- Two hand valves with hoses hang on the back wall of a sheet-metal pocket. This part backs that wall, so that it doesn't flex when someone turns a lever or tugs a hose.
- Datum: the middle of the back wall. The wall is 1 mm steel, flat over 303 mm of length and 73 mm of height; beyond that its bends begin.
- Two M14 pipe fittings pass through wall and part, 40 mm to either side and 23.5 mm below the middle.
- Each fitting has a hexagon in front of the wall, and behind the part a lock nut 19 mm across flats.
- The fittings' threads leave at most 7 mm between wall and lock nuts.
- Each valve's stem stands 26 mm in front of the wall. Turning it takes about 1 N m, an estimate to be tested. The hose nozzle ends 78 mm in front.
- Indoor air; the pocket stays below 65 °C.
- Quantity: 2,000 a year.

Hoses pull on an arm of 78 mm, and a 1 mm wall alone would flex under them. A flat plate of 2 mm mild steel has 2³ = 8 times the wall's own bending stiffness. The lock nuts clamp both together, and the 2 mm is well within the 7 mm that the threads allow.

The plate is 120 x 72 mm. Its height leaves only 0.5 mm to the bend above and below, so the load goes into the pocket's stiff folded edges and not into the middle of a thin panel. One plate spans both valves.

Two 14.5 mm holes clear the M14 threads. They sit low, with 5.25 mm of steel beneath them, and the corners of the lock nuts still land on the plate with about 1.5 mm to spare. The corners have a 4 mm radius.

It is laser cut without bends, spot welded to the pocket, and powder coated with it.

The part in CadQuery (millimetres):

```python
"""Valve plate. Spot welded behind the pocket; takes the pull of hoses and levers.
Drawn lying flat: y points up the wall, and z = 0 lies against the wall's rear face."""

import cadquery as cq

DEPTH = 395
MID_Y = DEPTH / 2
FOOT_H = 25
BASE_H, SHELL_H, HEAD_H = 30, 416, 135
SHELL_Z = FOOT_H + BASE_H
HEAD_Z = SHELL_Z + SHELL_H
PANEL_Z = HEAD_Z + HEAD_H / 2  # height of the pocket's middle
BACKING_L, BACKING_H, BACKING_T = 120, 72, 2  # the plate behind the valves
UNION = 14
VALVE_Z = 515
VALVE_PITCH = 80
VALVE_Y = (MID_Y - VALVE_PITCH / 2, MID_Y + VALVE_PITCH / 2)  # vacuum, vent
BULKHEAD_HOLE = UNION + 0.5
BULKHEADS_AT = [(y - MID_Y, VALVE_Z - PANEL_Z) for y in VALVE_Y]

result = (
    cq.Workplane("XY")
    .rect(BACKING_L, BACKING_H)
    .extrude(BACKING_T)
    .edges("|Z")
    .fillet(4)
    .workplane(origin=(0, 0, 0))
    .pushPoints(BULKHEADS_AT)
    .circle(BULKHEAD_HOLE / 2)
    .cutThruAll()
)
```
